This arm carries one rotor of a folding quadcopter and houses its drive. Datum: x outward from the vertical fold axis, z up from the motor's axis.

- Fold: a 2 mm pin, between body faces at z -4.4 and 3.8. Body edges stop the arm's flanks 5.6 mm off its centre line, 26° forward and 81° aft. A sprung nose, 5 mm tall from z -1.8, its tip 4.65 mm inboard of the axis, must click at both ends.
- Two 1 mm leads enter below that nose.
- Motor: 8.5 x 20 mm, along x, front face at x 62.6.
- Rotor axis: x 73. A 16 mm gear lies below z -1.6; its upper bush, 4 x 2.5 mm, starts at z 2.6.
- A cover closes the underside at z -4.3, with 1.4 mm screws at x 30 and at x 73, 10.6 mm to each side.
- A cap with a 5.6 mm bore and two 1.6 mm pegs, 12.4 mm apart along x, sits on top at z 5.5.

Loads: 12 N up at x 77 in a hard landing; 2.7 W of motor heat. 100,000 a year.

Motor, gear and leads all go in from below, so the arm is an upside-down channel in moulded ABS, 11.2 mm wide with 1.2 mm walls. The core fills the channel and draws straight down. The screwed cover then closes it against the landing load.

The root is a round knuckle of 5.6 mm radius with a 2.1 mm bore. Its top drops to z 3.7 to pass under the body's upper face. Two notches of 1.6 mm radius take the sprung nose, and cones below them push it aside as the arm goes onto its pin. The rim is cut back 2 mm at the bottom for the leads.

Two ribs form saddles for the motor, with a stop at each end. Three slots above it release heat. The channel widens to a 19.2 mm pod round the gear. Four crush ribs grip the bush, so its seat needs no fine tolerance. The two pegs centre the cap, which is hollow and whose bore starts only at z 8.8. A 5.4 mm collar, up to z 6.1, thickens the roof over the bush to 1 mm.

CAD program (build123d, mm):

```python
"""Front left arm."""

import math
from functools import cache
from build123d import *

WALL = 1.2
RIB = 1.1
DRAFT, SHUT_OFF = 1, 3
PLAY = 0.1
SMALL, LARGE = 1.4, 1.7  # tapping screws
PILOT = {SMALL: 1.1, LARGE: 1.35}
BOSS = {SMALL: 3.2, LARGE: 3.8}
CRUSH, CRUSH_R = 0.2, 0.3  # half-round crush ribs: their interference on the diameter, and their radius
PEG_D = 1.6
REACH = {"front": 73, "rear": 75.5}
OPEN = {"front": -26, "rear": 20}  # degrees aft of straight out
FOLDED = {"front": 81, "rear": -86}
STEP = {"front": (13.5, 20), "rear": (22, 12.5)}  # where the slanted step meets the front and the rear edge
ARM_HALF, ARM_TOP, ARM_LOW, ROOT_TOP, ARM_LEAN, STEP_RUN = 5.6, 5.5, -4.3, 3.7, 2, 2
KNUCKLE_WALL, KNUCKLE_TUBE, LEAD_GAP = 1.5, 4.4, 2
PIN_D = 2
NOTCH_R, NOTCH_FLOOR = 1.6, 5
ARM_VENTS, ARM_VENT_FIRST, ARM_VENT_PITCH, ARM_VENT = 3, 12, 4.2, (2.3, 7.6)
POD_R, POD_BLEND, LUG_Y, LUG_TOP = 9.6, 5, 10.6, 0.5
GEAR_ROOM = 8.65  # clears the crown gear and the scar of its gate
ARM_SCREW_X = 30
CUP_Z = -7.3
CAP_BORE = 5.6
CAP_PEG_X = 6.2
MOTOR_D = 8.5
MOTOR_L = 20
MOTOR_FACE = 10.4  # from the rotor's axis
SADDLES = (14.1, 27)
MODULE = 0.4
PINION_TEETH = 9
PITCH_Z = -MODULE * PINION_TEETH / 2
CROWN_TIP = PITCH_Z + 0.15
SHAFT_D = 2
BUSH_D, BUSH_L, BUSH_HOUSING = 4, 2.5, 7.5
BUSH_Z = (CUP_Z + 1, 2.6)
HUB_LOW = 6.6


def tan(degrees):
    return math.tan(math.radians(degrees))


def polar(r, degrees, x=0, y=0):
    return x + r * math.cos(math.radians(degrees)), y + r * math.sin(math.radians(degrees))


def oblong(x0, x1, y0, y1, r=0):
    (x0, x1), (y0, y1) = sorted((x0, x1)), sorted((y0, y1))
    return [(x0, y0, r), (x1, y0, r), (x1, y1, r), (x0, y1, r)]


def outline(corners, z=0, inset=0):
    """A closed wire through corners (x, y, radius), set in by inset."""
    spots = [Vector(c[0], c[1], z) for c in corners]
    hand = math.copysign(1, sum(a.cross(b).Z for a, b in zip(spots, spots[1:] + spots[:1])))
    runs = []
    for k, corner in enumerate(corners):
        come, go = (spots[k] - spots[k - 1]).normalized(), (spots[(k + 1) % len(spots)] - spots[k]).normalized()
        tip = spots[k] + Vector(0, 0, hand).cross(come + go) * (inset / (1 + come.dot(go)))
        if len(corner) > 2 and corner[2]:
            r, half = max(corner[2] - inset * hand * math.copysign(1, come.cross(go).Z), 0.2), math.acos(come.dot(go)) / 2
            runs.append((tip - come * r * math.tan(half), tip + (go - come).normalized() * r * (1 / math.cos(half) - 1), tip + go * r * math.tan(half)))
        else:
            runs.append((tip,))
    edges = []
    for run, after in zip(runs, runs[1:] + runs[:1]):
        if len(run) > 1:
            edges.append(Edge.make_three_point_arc(*run))
        edges.append(Edge.make_line(run[-1], after[0]))
    return Wire(edges)


def tiers(corners, *levels):
    """A ruled solid through the outline at each level (z, inset)."""
    return Solid.make_loft([outline(corners, z, inset) for z, inset in levels], ruled=True)


def prism(corners, z0, z1, lean=DRAFT, inset=0):
    """The outline at z0, narrowing toward z1."""
    return tiers(corners, (z0, inset), (z1, inset + abs(z1 - z0) * tan(lean)))


def peg(d, z0, z1, lean=DRAFT):
    """A round of diameter d at z0, narrowing toward z1."""
    seat = Plane((0, 0, z0), z_dir=(0, 0, z1 - z0), x_dir=(1, 0, 0))
    if not lean:
        return Solid.make_cylinder(d / 2, abs(z1 - z0), seat)
    return Solid.make_cone(d / 2, d / 2 - abs(z1 - z0) * tan(lean), abs(z1 - z0), seat)


class Pad(BasePartObject):
    """A drafted extrusion: a wall, rib or pad, or a pocket when subtracted."""

    def __init__(self, corners, z0, z1, lean=DRAFT, inset=0, mode=Mode.ADD):
        super().__init__(prism(corners, z0, z1, lean, inset), mode=mode)


class Boss(BasePartObject):
    """A drafted round post."""

    def __init__(self, d, z0, z1, lean=DRAFT):
        super().__init__(peg(d, z0, z1, lean))


class Bore(BasePartObject):
    """A cored hole from its mouth at z0, with a lead-in."""

    def __init__(self, d, z0, z1, lean=0, lead=0, mode=Mode.SUBTRACT):
        way, foot = math.copysign(1, z1 - z0), d / 2 - abs(z1 - z0) * tan(lean)
        mouth = [(d / 2 + lead, z0), (d / 2, z0 + way * lead)] if lead else [(d / 2, z0)]
        super().__init__(turned([(0, z0), *mouth, (foot, z1), (0, z1)]), mode=mode)


class RibbedBore(BasePartObject):
    """A press seat for a round of diameter d: a clear hole with four crush ribs, which lead in from its mouth at z0."""

    def __init__(self, d, z0, z1, mode=Mode.SUBTRACT):
        way, r = math.copysign(1, z1 - z0), (d - CRUSH) / 2 + CRUSH_R
        hole = turned([(0, z0), (r + 0.15, z0), (r, z0 + way * 0.15), (r, z1), (0, z1)])
        rib = turned([(0, z0 + way * 0.25), (CRUSH_R / 3, z0 + way * 0.25), (CRUSH_R, z0 + way * 0.7), (CRUSH_R, z1 + way), (0, z1 + way)])
        super().__init__(hole.cut(*(rib.translate((*polar(r, angle), 0)) for angle in range(45, 360, 90))), mode=mode)


def turned(profile):
    return Solid.revolve(Plane.XZ * Face(outline(profile)), 360, Axis.Z)


def along_x(d, x0, x1):
    return Solid.make_cylinder(d / 2, x1 - x0, Plane.YZ.offset(x0))


@cache
def arm_skin(end, inset=0):
    reach, (front, rear) = REACH[end], STEP[end]
    low = ARM_LOW - bool(inset)
    with BuildPart() as skin:
        Pad(oblong(0, reach, inset - ARM_HALF, ARM_HALF - inset), low, ARM_TOP - inset, ARM_LEAN)
        with Locations((reach, 0)):
            Boss(2 * (POD_R - inset), low, ARM_TOP - inset, DRAFT)
        if not inset:
            fillet([seam for seam in skin.edges() if reach - POD_R < seam.center().X < reach and low + 1 < seam.center().Z < ARM_TOP - 1], POD_BLEND)
        Boss(2 * (ARM_HALF - inset * KNUCKLE_WALL / WALL), low, ARM_TOP - inset, ARM_LEAN)
        edge = lambda shift: [(-10, -10), *((shift + (front + rear) / 2 + (rear - front) * y / (2 * ARM_HALF), y) for y in (-10, 10)), (-10, 10)]
        add(Solid.make_loft([outline(edge(inset / 2 - STEP_RUN), ROOT_TOP - inset), outline(edge(inset / 2 + STEP_RUN), 2 * ARM_TOP - ROOT_TOP - inset)], True), mode=Mode.SUBTRACT)
    return skin.part


def arm_screws(end):
    return [(ARM_SCREW_X, 0), (REACH[end], -LUG_Y), (REACH[end], LUG_Y)]


def lead_window():
    """The knuckle's rim is cut back, so that the leads pass under the detent spring."""
    return prism(oblong(-8, 1.5, -8, 8), ARM_LOW - 1, ARM_LOW + LEAD_GAP, SHUT_OFF)


def notch_spots(end):
    return [polar(NOTCH_FLOOR + NOTCH_R, 180 - angle) for angle in (OPEN[end], FOLDED[end])]


def notch_leads(end):
    """Cones under the detents, which push the spring aside as the arm goes onto its pin."""
    foot = ARM_LOW + LEAD_GAP
    return [turned([(0, foot - PLAY), (NOTCH_R + 0.5, foot - PLAY), (NOTCH_R, foot + 0.4), (0, foot + 0.4)]).translate((x, y, 0)) for x, y in notch_spots(end)]


@cache
def right_arm(end):
    reach, inside, ceiling = REACH[end], ARM_HALF - WALL / 2, ARM_TOP - WALL + 0.2
    face = reach - MOTOR_FACE
    with BuildPart() as webs:  # tie the knuckle's tube to the channel
        Pad(oblong(0, ARM_SCREW_X, -RIB / 2, RIB / 2), ARM_LOW + PLAY, ARM_TOP, -0.6)
        for corners in (oblong(-ARM_HALF, 0, -RIB / 2, RIB / 2), oblong(-RIB / 2, RIB / 2, -ARM_HALF, ARM_HALF)):
            Pad(corners, ARM_LOW + LEAD_GAP + 0.2, ARM_TOP, -0.6)
        add(arm_skin(end, WALL * 0.8), mode=Mode.INTERSECT)
    with BuildPart() as arm:
        add(arm_skin(end))
        add(arm_skin(end, WALL), mode=Mode.SUBTRACT)
        add([lead_window(), *notch_leads(end)], mode=Mode.SUBTRACT)
        with Locations(*notch_spots(end)):
            Bore(2 * NOTCH_R, ARM_LOW, ROOT_TOP + 1, -0.6)  # detents
        Boss(KNUCKLE_TUBE, ARM_LOW, ROOT_TOP - WALL + 0.2, -0.6)
        add(webs.part)
        Bore(PIN_D + PLAY, ARM_LOW, ROOT_TOP, lead=0.3)
        room = MOTOR_D / 2 + 0.13  # the motor's room, saddles and end stops
        Pad(oblong(face - MOTOR_L - 0.4, face + 0.3, -room, room), ARM_LOW, 1.2, 0.6, mode=Mode.SUBTRACT)
        for back in SADDLES:
            Pad(oblong(reach - back - RIB / 2, reach - back + RIB / 2, -inside, inside), 1.4, ceiling, -0.6)
        add(along_x(MOTOR_D + PLAY / 2, face - MOTOR_L, face), mode=Mode.SUBTRACT)  # with room for the glue
        for x in (face - MOTOR_L - PLAY - RIB, face + PLAY):
            Pad(oblong(x, x + RIB, -inside, inside), 2.6, ceiling, 0)
        with Locations((reach - ARM_VENT_FIRST - ARM_VENT_PITCH * (ARM_VENTS - 1) / 2, 0)), GridLocations(ARM_VENT_PITCH, 0, ARM_VENTS, 1):
            Pad(oblong(-ARM_VENT[0] / 2, ARM_VENT[0] / 2, -ARM_VENT[1] / 2, ARM_VENT[1] / 2, 0.4), ARM_TOP - WALL, ARM_TOP, -3, mode=Mode.SUBTRACT)
        with Locations((ARM_SCREW_X, 0)):
            Boss(BOSS[SMALL], ARM_LOW, ceiling, -0.6)
        for side in (-1, 1):
            lug = [(reach - 2, side * (POD_R - 0.9)), (reach + 2, side * (POD_R - 0.9)), (reach + 1.8, side * (LUG_Y + 1.8), 1.6), (reach - 1.8, side * (LUG_Y + 1.8), 1.6)]
            Pad(lug, ARM_LOW, LUG_TOP)
        with Locations(*arm_screws(end)):
            Bore(PILOT[SMALL], ARM_LOW, ARM_LOW + 3.8, 0.6, 0.2)
        with Locations((reach, 0)):  # the gear's room and the seat of the upper bush
            Bore(2 * GEAR_ROOM, ARM_LOW, CROWN_TIP + 0.3, 3)
            Boss(BUSH_HOUSING, BUSH_Z[1], ceiling, -DRAFT)
            Boss(CAP_BORE - 2 * PLAY, ARM_TOP, BUSH_Z[1] + BUSH_L + 1)
            RibbedBore(BUSH_D, BUSH_Z[1], BUSH_Z[1] + BUSH_L)
            Bore(SHAFT_D + 0.6, BUSH_Z[1], HUB_LOW)
            with GridLocations(2 * CAP_PEG_X, 0, 2, 1):
                Bore(PEG_D + PLAY, ARM_TOP - WALL, ARM_TOP)
    return arm.part


part = right_arm("front")

with BuildPart() as other:
    add(part.mirror(Plane.XZ))

result = other.part
```
